A toothed belt drives the hollow input shaft of a robot's shoulder reducer, and this job is the pulley on that shaft. The shaft stands upright and ends in a flat face, 52 mm outside and 36 mm inside, with six M3 threads on a 44 mm circle. A fixed cable sleeve, 29 mm across, passes up through the middle. The belt is HTD 5M, 12 mm wide, and comes from a 38-tooth pulley; the ratio is 1:1. With the belt slack, that pulley's rim comes within 33.8 mm of our axis, and a fixed plate lies 23 mm above the shaft's end. The motor peaks at 7.2 N m, and the shaft reaches 3,750 rpm. The belt is put on from above. 600 robots a year take one each.

The 1:1 ratio sets 38 teeth, 59.3 mm across the tips. I turn the blank from aluminium 6061, which keeps the spinning mass low, and cut the teeth afterwards.

A 3 mm deep recess of 52 mm fits over the shaft's end and centres the pulley. The bore is 36 mm like the shaft's, so the sleeve has 3.5 mm of air all round.

The toothed face is 14 mm for the 12 mm belt. On an upright shaft the belt tends to sink, so there is one flange, below the teeth. Its radius of 31.7 mm clears the other pulley by 2 mm, even with the belt slack. The top is open, with a 1 mm chamfer that leads the belt on.

Six M3 screws hold it from above, their heads sunk in 6 mm counterbores that leave 1 mm of wall to the bore. To carry 7.2 N m by friction at 22 mm radius, each must clamp with 0.36 kN at a friction of 0.15, which is light work for an M3.

The part in build123d (millimetres):

```python
"""J1 pulley."""

import math
from typing import NamedTuple
from build123d import *

CLEARANCE = {3: 3.4, 4: 4.5, 5: 5.5, 6: 6.6, 12: 13.5}
CAP_HEAD = {3: (5.5, 2.5), 4: (7, 3), 5: (8.5, 4), 6: (10, 5)}  # ISO 4762: head and key
KEYS = {12: (4, 2.5, 1.8), 14: (5, 3, 2.3), 19: (6, 3.5, 2.8)}  # DIN 6885: width, depth in the shaft and in the hub
LEAD_IN = 0.5


class Holes(NamedTuple):
    """Like holes of size d that enter at height face and end at height end."""
    spots: list
    d: float
    face: float
    end: float


class Reducer(NamedTuple):
    """A hollow strain-wave unit; z runs from the flange's cover side toward the output face."""
    flange_d: float
    flange_h: float
    flange_bolts: float
    ring_d: float
    height: float
    ring_bolts: float
    bolt: int
    spline_d: float
    shaft_d: float
    bore: float
    shaft_bolts: float
    shaft_ends: tuple


class Pulley(NamedTuple):
    """An HTD 5M pulley: teeth from z = 0 to face, its first flange below them and its second above."""
    teeth: int
    face: float
    bore: float
    hub: tuple = ()  # diameter, and length below the teeth
    recess: tuple = ()  # diameter, mouth and floor of the pilot
    bolts: tuple = ()  # count, circle, size, and the face that takes the heads
    set_screw: float = None  # its height
    flanges: int = 1
    relief: tuple = ()  # diameter and floor of a wider bore above the pilot

    @property
    def r(self):
        return self.teeth * BELT_PITCH / math.tau - PITCH_LINE


def ring_of(count, d, start=0.0, x=0.0):
    """Spots on a bolt circle."""
    return shifted([polar(d / 2, start + 360 * k / count) for k in range(count)], x)


def polar(r, angle):
    return r * math.cos(math.radians(angle)), r * math.sin(math.radians(angle))


def shifted(spots, dx):
    return [(x + dx, y) for x, y in spots]


REDUCER_32 = Reducer(142, 24, 132, 110, 52, 100, 5, 82, 52, 36, 44, (-8, 72))
BELT_PITCH = 5
PITCH_LINE = 0.57
TOOTH_DEPTH, ROOT_R, TIP_R, FLANK = 2.2, 1.6, 0.5, 6  # the HTD 5M groove, and its flanks' lean in degrees
RIM_H, RIM_OUT = 1, 2  # the flange
TOOTH_LEAD = 1  # leads the belt onto a pulley's open end
WIDE = 14
RECESS = 3
J1_PULLEY = Pulley(38, WIDE, REDUCER_32.bore, recess=(REDUCER_32.shaft_d, -RIM_H, RECESS - RIM_H), bolts=(6, REDUCER_32.shaft_bolts, 3, WIDE))


def side(points, inset=0.0):
    """A face in the XZ plane through the (x, z) points."""
    rim = Wire.make_polygon([(x, 0, z) for x, z in points])
    return Face(rim.offset_2d(-inset, kind=Kind.INTERSECTION) if inset else rim)


def turned(points, x=0.0, mode=Mode.ADD):
    """Revolves the (radius, z) points about the upright axis at x."""
    revolve(side([(x + r, z) for r, z in points]), Axis((x, 0, 0), (0, 0, 1)), mode=mode)


def posts(spots, d, z0, z1, d1=None, mode=Mode.ADD):
    """Upright cylinders, or cones from d at z0 to d1 at z1, at the (x, y) spots."""
    with Locations(*[(x, y, (z0 + z1) / 2) for x, y in spots]):
        if d1 is None:
            Cylinder(d / 2, abs(z1 - z0), mode=mode)
        else:
            Cone(d / 2, d1 / 2, z1 - z0, mode=mode)


def bores(spots, d, z0, z1, d1=None):
    posts(spots, d, z0, z1, d1, Mode.SUBTRACT)


def block(x0, x1, y0, y1, z0, z1, mode=Mode.ADD):
    with Locations((x0, y0, z0)):
        Box(x1 - x0, y1 - y0, z1 - z0, align=Align.MIN, mode=mode)


def cross_bores(plane, spots, d, depth):
    """Holes that go in against the plane's normal."""
    with Locations(*[plane * Pos(x, y, -depth / 2) for x, y in spots]):
        Cylinder(d / 2, depth, mode=Mode.SUBTRACT)


def way_of(cut):
    return math.copysign(1, cut.end - cut.face)


def drilled(holes, past=0.0):
    bores(holes.spots, holes.d, holes.face, holes.end + way_of(holes) * past)


def pulley_profile(p):
    """The turned blank, as (radius, z)."""
    inner, rim, under = p.bore / 2, p.r + RIM_OUT, -RIM_H if p.flanges else 0
    low, high = -p.hub[1] if p.hub else under, p.face + (RIM_H if p.flanges == 2 else 0)
    outside = [(p.hub[0] / 2, low), (p.hub[0] / 2, under)] if p.hub else []
    outside += [(rim, under), (rim, 0), (p.r, 0)] if p.flanges else [(p.r, 0)]
    outside += [(p.r, p.face), (rim, p.face), (rim, high)] if p.flanges == 2 else [(p.r, high - TOOTH_LEAD), (p.r - TOOTH_LEAD, high)]
    ends = []
    for face, way in ((high, -1), (low, 1)):
        if not p.recess:
            ends.append([(inner + LEAD_IN, face), (inner, face + way * LEAD_IN)])
        elif p.recess[1] == face:
            r, floor = p.recess[0] / 2, p.recess[2]
            wider, mouth = ([(p.relief[0] / 2, face), (p.relief[0] / 2, p.relief[1])], p.relief[1]) if p.relief else ([], face)
            ends.append([*wider, (r + LEAD_IN, mouth), (r, mouth + way * LEAD_IN), (r, floor), (inner, floor)])
        else:
            ends.append([(inner, face)])
    return outside + ends[0] + ends[1][::-1]


def pulley_bolts(p):
    """The holes and their counterbores."""
    count, circle, size, face = p.bolts
    spots, way = ring_of(count, circle), -1 if face > 0 else 1
    return Holes(spots, CLEARANCE[size], face, p.recess[2]), Holes(spots, CAP_HEAD[size][0] + 0.5, face, face + way * (size + 0.2))


def groove_flank(p):
    """The +y side of the groove on +x: where the root arc ends, where the flank ends, and where the tip radius meets the land."""
    root = Vector(p.r - TOOTH_DEPTH + ROOT_R, 0)
    along, square = Vector(*polar(1, FLANK)), Vector(*polar(1, FLANK + 90))
    start = root + square * (ROOT_R + TIP_R)
    length = math.sqrt((p.r - TIP_R) ** 2 - start.dot(square) ** 2) - start.dot(along)
    tip = start + along * length
    return [(v.X, v.Y) for v in (root + square * ROOT_R, tip - square * TIP_R, tip.normalized() * p.r)]


def tooth_gaps(p):
    foot, shoulder, land = groove_flank(p)
    with BuildSketch(mode=Mode.PRIVATE) as gap:
        with BuildLine():
            Line(foot, shoulder)
            RadiusArc(shoulder, land, -TIP_R)
            Polyline(land, (p.r + 1, land[1]), (p.r + 1, 0))
            mirror(about=Plane.XZ)
            ThreePointArc(foot, (p.r - TOOTH_DEPTH, 0), (foot[0], -foot[1]))
        make_face()
    with BuildSketch() as gaps:
        with PolarLocations(0, p.teeth):
            add(gap.sketch)
    return gaps.sketch


p = J1_PULLEY

with BuildPart() as wheel:
    turned(pulley_profile(p))
    extrude(tooth_gaps(p), amount=p.face, dir=(0, 0, 1), mode=Mode.SUBTRACT)
    if p.bolts:
        for holes in pulley_bolts(p):
            drilled(holes)
    else:
        width, _, depth = KEYS[p.bore]
        block(0, p.bore / 2 + depth, -width / 2, width / 2, -20, p.face + RIM_H, Mode.SUBTRACT)
    if p.set_screw:
        cross_bores(Plane.YZ.offset(p.r + RIM_OUT), [(0, p.set_screw)], 4, p.r + RIM_OUT)

result = wheel.part
```
